A bought castor has to hang beside the end of a suspension arm, not under its middle. Your part joins the two.

Datum: the castor's swivel axis, with "inboard" toward the vehicle's middle.
- Castor: top plate 60 × 60 mm, four 6 mm holes on a 46 mm square. Its nuts can only be reached from below.
- Arm: flat aluminium underside, from 10 to 30 mm inboard, running 27 mm ahead of the axis to 33 mm behind it. It has two M5 threads 20 mm inboard, 10 mm ahead and behind. Its height above the castor will be set to suit you.

The castor pushes up with 230 N, and three times that, about 700 N, on a sill. The wheel trails 20 mm and swivels freely, so the force can act 20 mm outboard of the axis. Dry indoor use; 400 a year.

A flat plate does this job: 62 × 62 mm, laser cut from 5 mm S235, then drilled and countersunk in a jig and zinc plated.

The outboard part is a cantilever from the arm's edge. At worst 700 N acts 30 mm out, which is 21 N m. On 62 × 5 mm that gives 21,000 / 258 = 81 MPa. A 3 mm plate would see about 226 MPa, almost its yield, and the M5 countersink, 2.95 mm deep, would leave almost no metal under the screw head.

The two arm screws are countersunk from below because the castor's plate covers them. They sit 10 mm inside the arm's edge, so each holds about 1,050 N, little for an M5.

The four 5 mm holes on the 46 mm square take pressed-in M5 studs. The inboard pair lies under the arm, where no bolt head could be held, and with studs the castor needs only nuts from below.

The part in build123d (millimetres):

```python
"""Castor pad."""

from build123d import *

CASTOR_X = 148
CASTOR_HOLES = 46
ROCKER_X = 128
THICK_T = 5
CASTOR_PAD = 62
PAD_SCREW_Y = 10
CLEAR = {2: 2.4, 3: 3.4, 4: 4.5, 5: 5.5, 6: 6.6, 8: 9}
SUNK_HEAD = 2.24
DOWN = (Align.CENTER, Align.CENTER, Align.MAX)
CUT = Mode.SUBTRACT


def both(value):
    return (value, -value)


def grid(xs, ys):
    return [(x, y) for x in xs for y in ys]


def corners(size, y=0):
    return grid(both(size[0] / 2), (y + size[1] / 2, y - size[1] / 2))


def level(z):
    return Plane.XY.offset(z)


def drill(face, points, diameter, depth):
    with Locations(face), Locations(*points):
        Cylinder(diameter / 2, depth, align=DOWN, mode=CUT)


def countersink(face, points, thread, depth):
    head, hole = SUNK_HEAD * thread + 0.2, CLEAR[thread]
    drill(face, points, hole, depth)
    with Locations(face), Locations(*points):
        Cone(hole / 2, head / 2, (head - hole) / 2, align=DOWN, mode=CUT)


CASTOR_PATTERN = corners((CASTOR_HOLES, CASTOR_HOLES))
PAD_SCREWS = grid([ROCKER_X - CASTOR_X], both(PAD_SCREW_Y))

with BuildPart() as pad:
    with BuildSketch():
        RectangleRounded(CASTOR_PAD, CASTOR_PAD, 5)
    extrude(amount=THICK_T)
    drill(level(THICK_T), CASTOR_PATTERN, 5, THICK_T)
    countersink(Plane.XY.reverse(), PAD_SCREWS, 5, THICK_T)

result = pad.part
```
